- Datum, mm: case centre, z from the servo's floor, y toward the output shaft.
- Closes a hobby servo's gear room and hangs the servo in its tray. 20,000 a year; dust, oil film.
- Tray opening 64×33, ends R31.5, just under z 50. Rubber mounts: 5.2 necks, 4.5 long, at 66×21.
- Middle case meets it at z 37.5, outline 62.4×31.4; its lips, 2.1 in from that edge, rise 1.5.
- Four 2.5 thread-forming screws from below, at 25.4×50.2, tips at z 52.2.
- Bearing 17×4: y 16, z 58.8–62.8, 150 N. Shaft 9; the horn starts at z 64.5.
- Pins 2.5: y −1, z 56.3–60.1, 125 N; y −15.1, z 58.3–60.8. They must slide out.
- Gear 23.1 across, y −1, z 52.6–58; inside 16.8 its top is sunk to z 56 or lower, and the pin's seat reaches in there.
- Output gear 25.6 across, y 16, z 44.2–52.2.
- Shaft's lug: 3 wide, radius 10.6, z 52.2–57; stop it 99° either side of +y, at 1.6 N m.
- Label 20.2×12.8 on top.

The servo hangs by this part, which also holds the upper ends of the gear axes, so it is moulded in glass-filled nylon. The shell is widest at z 50, under the flanges, and the mould parts there.

The bearing reaches 0.8 mm above the 62 mm top face. Two stepped rings round the shaft raise the roof to z 64, which leaves 1 mm over the bearing and 0.5 mm under the horn. Six crush ribs grip the outer ring in a 17.02 mm seat. The pin seats have no ribs, so the case lifts off by hand.

The end pin's boss is only 4.5 mm across at its mouth, to stay clear of the neighbouring gear's teeth.

Two 2 mm ribs hang from the ceiling to meet the lug. At about 9.7 mm radius they take 1.6 / 0.0097 = 165 N, so each has a buttress behind it.

The mounts enter their seats through 4.3 mm slots. Screw pilots of 2.05 mm start at z 46, giving 6.2 mm of thread.

The model, in build123d:

```python
"""Top case."""

import math
from collections import namedtuple
from build123d import *

LENGTH, WIDTH, HEIGHT = 63, 32, 69
END_R, CORNER_R, EDGE_R = 31, 2.2, 0.9
LOWER_SEAM = 4.5
UPPER_SEAM = 37.5
TOP_Z = 62
SEAM_BREAK, SMALL_R = 0.25, 0.3
DRAFT, SHOW_DRAFT = 0.5, 1
WALL = 2
LEAD_IN, BLEND = 0.3, 0.5
CLOSE_PLAY, CRUSH, CRUSH_W = 0.02, 0.12, 0.4
FLANGE_SPAN, FLANGE_Z, FLANGE_T, PRONG_R = 75.6, 50, 4.5, 3
MOUNT_PITCH_X, MOUNT_PITCH_Y, SEAT_D, SEAT_SLOT, SEAT_BLEND = 21, 66, 5.2, 4.3, 2
CORING_W, CORING_L, CORING_Y, CORING_DEEP = 12, 3.4, 34.2, 2.3  # under each tongue
STEP_Y, PAD_H, PAD_INSET = 2.4, 0.7, 1.15
RINGS = ((22, 63.5), (18.6, 64))  # diameter and top of each ring round the shaft
LABEL_Y = -14
LABEL_W = 20.2
LABEL_L = 12.8
FRAME_PLAY, FRAME_T, FRAME_H = 0.1, 1, 0.5
SCREW_PITCH_X, SCREW_PITCH_Y = 25.4, 50.2
SCREW_CLEAR_D = 2.8
SCREW_PILOT_D = 2.05
PILOT_FROM_Z = 46
BOSS_R = 2.4
Stage = namedtuple("Stage", "module pinion wheel shift pressure_angle backlash")
STAGE_2 = Stage(0.6, 10, 37, 0.2, 25, 0.08)
STAGE_3 = Stage(0.6, 10, 37, 0.25, 22.5, 0.05)
STAGE_4 = Stage(1, 10, 24, 0.2, 25, 0.05)


def centre_distance(stage):
    return stage.module * (stage.pinion + stage.wheel) / 2


def wheel_tip_r(stage):
    return stage.module * (stage.wheel / 2 + 1 - stage.shift)


def run(height, draft=DRAFT):
    """How far a drafted wall leans over that height."""
    return height * math.tan(math.radians(draft))


OUTPUT_Y = 16
STOP_ANGLE = 99
CENTRE_Y = OUTPUT_Y - centre_distance(STAGE_4)
END_Y = CENTRE_Y - centre_distance(STAGE_2)
CEILING = TOP_Z - WALL
SEAM_INSET = run(UPPER_SEAM - LOWER_SEAM)
HUB_R = 3
GEAR_3_Z = 58
HUB_3_SUNK = 2
END_FLOAT = 0.3
TIP_CLEAR = 0.3
PIN_D, CENTRE_PIN_Z, CENTRE_PIN_L, END_PIN_Z, END_PIN_L = 2.5, 36.1, 24, 42.8, 18
PIN_BOSS_R = 2.7
END_BOSS_R = centre_distance(STAGE_3) - wheel_tip_r(STAGE_3) - TIP_CLEAR  # the end pin's upper boss stands clear of the third gear's teeth
SHAFT_HOLE_D = 9.3
BEARING_D = 17
BEARING_W = 4
UPPER_BEARING_Z = 58.8
RING_RELIEF_D = 15
RING_RELIEF_H = 0.2
SEAT_RIBS = 6
SEAT_WALL = 1.7
LUG_W = 3
STOP_T = 2
STOP_Z = 52.9
BUTTRESS_L = 7
ON_FLOOR = (Align.CENTER, Align.CENTER, Align.MIN)
HANGING = (Align.CENTER, Align.CENTER, Align.MAX)
SCREW_SPOTS = [(i * SCREW_PITCH_X / 2, j * SCREW_PITCH_Y / 2) for j in (-1, 1) for i in (-1, 1)]


def level(z):
    return Plane.XY.offset(z)


def upright(x=0, y=0):
    return Axis((x, y, 0), (0, 0, 1))


def profile(points, x=0, y=0):
    """Half section of a round feature about the upright at x, y. A point is (radius, z), or (radius, z, blend) at a rounded corner."""
    with BuildSketch(Plane(origin=(x, y, 0), x_dir=(1, 0, 0), z_dir=(0, -1, 0))) as half:
        with BuildLine():
            Polyline(*[point[:2] for point in points], close=True)
        make_face()
        for radius, z, blend in (point for point in points if len(point) == 3):
            fillet(half.vertices().sort_by_distance((radius, z))[0], blend)
    return half.sketch


def bore(d, mouth, floor, x=0, y=0, taper=0):
    """Half section of a hole from z = mouth to z = floor, with a lead-in at its mouth."""
    r, lead = d / 2, math.copysign(LEAD_IN, floor - mouth)
    return profile([(0, mouth), (r + LEAD_IN, mouth), (r, mouth + lead), (r - run(abs(floor - mouth), taper), floor), (0, floor)], x, y)


def drafted(section, start, end, angle=DRAFT):
    """The section, raised or sunk from z = start to z = end, its walls leaning in by angle."""
    way, prisms = math.copysign(1, end - start), []
    for face in section.faces():
        with BuildPart() as prism:
            extrude(level(start) * face, abs(end - start), dir=(0, 0, way))
            draft([f for f in prism.faces() if abs(f.normal_at().Z) < 0.5], Plane((0, 0, start), z_dir=(0, 0, way)), angle)
        prisms.append(prism.part)
    return prisms


def hollow(section, start, end, angle=DRAFT):
    """A drafted room that is open at z = start, and blends into its floor at z = end."""
    with BuildPart() as room:
        add(drafted(section, start, end, angle))
        fillet(room.faces().sort_by(Axis.Z)[-1 if end > start else 0].edges(), BLEND)
    return room.part


def plan(inset=0):
    """The case seen from above, drawn in by inset."""
    with BuildSketch() as outline:
        half, centre = WIDTH / 2 - inset, LENGTH / 2 - END_R
        corner = centre + math.sqrt((END_R - inset) ** 2 - half**2)
        with BuildLine():
            for end in (-1, 1):
                ThreePointArc((end * half, end * corner), (0, end * (LENGTH / 2 - inset)), (-end * half, end * corner))
                Line((end * half, -corner), (end * half, corner))
        make_face()
        fillet(outline.vertices(), max(CORNER_R - inset, 0.6))
    return outline.sketch


def room_plan(inset, boss_r):
    """The room inside the walls, which leaves a screw boss standing in each corner."""
    with BuildSketch() as room:
        add(plan(inset))
        with Locations(*SCREW_SPOTS):
            Circle(boss_r, mode=Mode.SUBTRACT)
        fillet(room.vertices(), 2 * BLEND)
    return room.sketch


def crush_ribs(d, ribs, z, y=0):
    """The ribs that grip a part of diameter d in its close seat."""
    with BuildSketch(Plane((0, y, z))) as section:
        with PolarLocations((d - CRUSH) / 2, ribs):
            Rectangle(CRUSH_W, CRUSH_W, align=(Align.MIN, Align.CENTER))
    return section.sketch


skirt_draft = math.degrees(math.atan(SEAM_INSET / (FLANGE_Z - UPPER_SEAM)))
pad_z, seat_r, seat_top = TOP_Z + PAD_H, (BEARING_D + CLOSE_PLAY) / 2, UPPER_BEARING_Z + BEARING_W
pin_seats = ((CENTRE_Y, GEAR_3_Z - HUB_3_SUNK + END_FLOAT, CENTRE_PIN_Z + CENTRE_PIN_L), (END_Y, GEAR_3_Z + END_FLOAT, END_PIN_Z + END_PIN_L))
with BuildPart() as case:
    # Shell: widest under the flanges, where the mould parts
    add(drafted(plan(), FLANGE_Z, TOP_Z, SHOW_DRAFT))
    fillet(case.faces().sort_by(Axis.Z)[-1].edges(), EDGE_R)
    with BuildSketch(mode=Mode.PRIVATE) as flanges:
        RectangleRounded(WIDTH, FLANGE_SPAN, PRONG_R)
        with GridLocations(MOUNT_PITCH_X, MOUNT_PITCH_Y, 2, 2):
            Circle(SEAT_D / 2, mode=Mode.SUBTRACT)
        with GridLocations(MOUNT_PITCH_X, FLANGE_SPAN, 2, 2):
            Rectangle(SEAT_SLOT, FLANGE_SPAN - MOUNT_PITCH_Y, mode=Mode.SUBTRACT)
        fillet([v for v in flanges.vertices() if 0 < abs(v.Y) - MOUNT_PITCH_Y / 2 < SEAT_D / 3], SEAT_BLEND)
        fillet([v for v in flanges.vertices() if abs(v.X) < MOUNT_PITCH_X / 2 and abs(v.Y) > FLANGE_SPAN / 2 - SMALL_R], 2 * SMALL_R)
    with BuildPart(mode=Mode.PRIVATE) as plate:
        add(drafted(flanges.sketch, FLANGE_Z, FLANGE_Z + FLANGE_T, SHOW_DRAFT))
        fillet(plate.faces().sort_by(Axis.Z)[-1].edges(), SMALL_R)
    add(plate.part)
    add(drafted(plan(), FLANGE_Z, UPPER_SEAM, skirt_draft))
    chamfer(case.faces().sort_by(Axis.Z)[0].edges(), SEAM_BREAK)
    with BuildSketch(mode=Mode.PRIVATE) as coring:
        with Locations((0, -CORING_Y), (0, CORING_Y)):
            RectangleRounded(CORING_W, CORING_L, 2 * BLEND)
    add(hollow(coring.sketch, FLANGE_Z, FLANGE_Z + CORING_DEEP, 2), mode=Mode.SUBTRACT)

    # Raised shaft end, its two rings, and the frame of the label
    with BuildSketch(mode=Mode.PRIVATE) as pad:
        add(plan(PAD_INSET))
        with Locations((0, STEP_Y)):
            Rectangle(WIDTH, LENGTH, align=(Align.CENTER, Align.MIN), mode=Mode.INTERSECT)
    add(drafted(pad.sketch, TOP_Z, pad_z, 5))
    fillet(case.faces().sort_by(Axis.Z)[-1].edges(), SMALL_R)
    for ring_d, ring_top in RINGS:
        with Locations((0, OUTPUT_Y, TOP_Z)):
            Cylinder(ring_d / 2, ring_top - TOP_Z, align=ON_FLOOR)
        fillet(case.faces().sort_by(Axis.Z)[-1].edges(), 0.25)
    with BuildSketch(level(TOP_Z)):
        with Locations((0, LABEL_Y)):
            RectangleRounded(LABEL_W + 2 * (FRAME_PLAY + FRAME_T), LABEL_L + 2 * (FRAME_PLAY + FRAME_T), 0.6)
            Rectangle(LABEL_W + 2 * FRAME_PLAY, LABEL_L + 2 * FRAME_PLAY, mode=Mode.SUBTRACT)
    extrude(amount=FRAME_H)
    chamfer(case.edges().filter_by_position(Axis.Z, TOP_Z + FRAME_H - 0.01, TOP_Z + FRAME_H + 0.01).filter_by_position(Axis.Y, -LENGTH, 0), 0.15)

    # Gear room, with the seats of both pins and of the upper bearing
    add(hollow(room_plan(SEAM_INSET + WALL, BOSS_R), UPPER_SEAM, CEILING), mode=Mode.SUBTRACT)
    for (y, mouth, _), boss_r in zip(pin_seats, (PIN_BOSS_R, END_BOSS_R)):
        with Locations((0, y, CEILING)):
            Cone(boss_r, HUB_R, CEILING - mouth, align=HANGING)
    with Locations((0, OUTPUT_Y, UPPER_BEARING_Z)):
        Cone(seat_r + SEAT_WALL, seat_r + SEAT_WALL + 0.1, CEILING - UPPER_BEARING_Z, align=ON_FLOOR)

    # Stop ribs, which the output gear's lug meets beyond both ends of its travel; a buttress behind each takes the stall torque
    with BuildSketch(mode=Mode.PRIVATE) as stops:
        with Locations(Location((0, OUTPUT_Y), 90 - STOP_ANGLE) * Pos(0, -LUG_W / 2)):
            Rectangle((WIDTH - WALL) / 2, STOP_T, align=(Align.MIN, Align.MAX))
        with Locations((0, OUTPUT_Y - LUG_W / 2 - STOP_T)):
            Rectangle(BEARING_D / 2 + LEAD_IN + STOP_T, BUTTRESS_L - STOP_T, align=(Align.MIN, Align.MAX))
            Rectangle(BEARING_D + 2 * LEAD_IN, 2 * BUTTRESS_L, mode=Mode.SUBTRACT)
        mirror(about=Plane.YZ)
    add(drafted(stops.sketch, STOP_Z, CEILING, -DRAFT))

    # The bearing's outer ring is pressed home on its shoulder; the pins slide into their seats, so that the case lifts off by hand
    relief_z = seat_top + RING_RELIEF_H
    revolve(profile([(0, UPPER_BEARING_Z), (seat_r + LEAD_IN, UPPER_BEARING_Z), (seat_r, UPPER_BEARING_Z + LEAD_IN), (seat_r, seat_top),
                     (RING_RELIEF_D / 2, seat_top), (RING_RELIEF_D / 2 - LEAD_IN, relief_z), (SHAFT_HOLE_D / 2 + LEAD_IN, relief_z),
                     (SHAFT_HOLE_D / 2, relief_z + LEAD_IN), (SHAFT_HOLE_D / 2, HEIGHT), (0, HEIGHT)], y=OUTPUT_Y), upright(y=OUTPUT_Y), mode=Mode.SUBTRACT)
    extrude(crush_ribs(BEARING_D, SEAT_RIBS, seat_top, OUTPUT_Y), BEARING_W - 2 * LEAD_IN, dir=(0, 0, -1))
    for y, mouth, pin_top in pin_seats:
        revolve(bore(PIN_D + CLOSE_PLAY, mouth, pin_top + END_FLOAT, y=y), upright(y=y), mode=Mode.SUBTRACT)

    # Screw holes: a clear guide, then the pilot, cored up to the top wall
    guide_r, pilot_r = SCREW_CLEAR_D / 2, SCREW_PILOT_D / 2
    for x, y in SCREW_SPOTS:
        revolve(profile([(0, UPPER_SEAM), (guide_r, UPPER_SEAM), (guide_r - run(PILOT_FROM_Z - UPPER_SEAM), PILOT_FROM_Z - LEAD_IN),
                         (pilot_r, PILOT_FROM_Z), (pilot_r - run(CEILING - PILOT_FROM_Z), CEILING), (0, CEILING)], x, y), upright(x, y), mode=Mode.SUBTRACT)

result = case.part
```
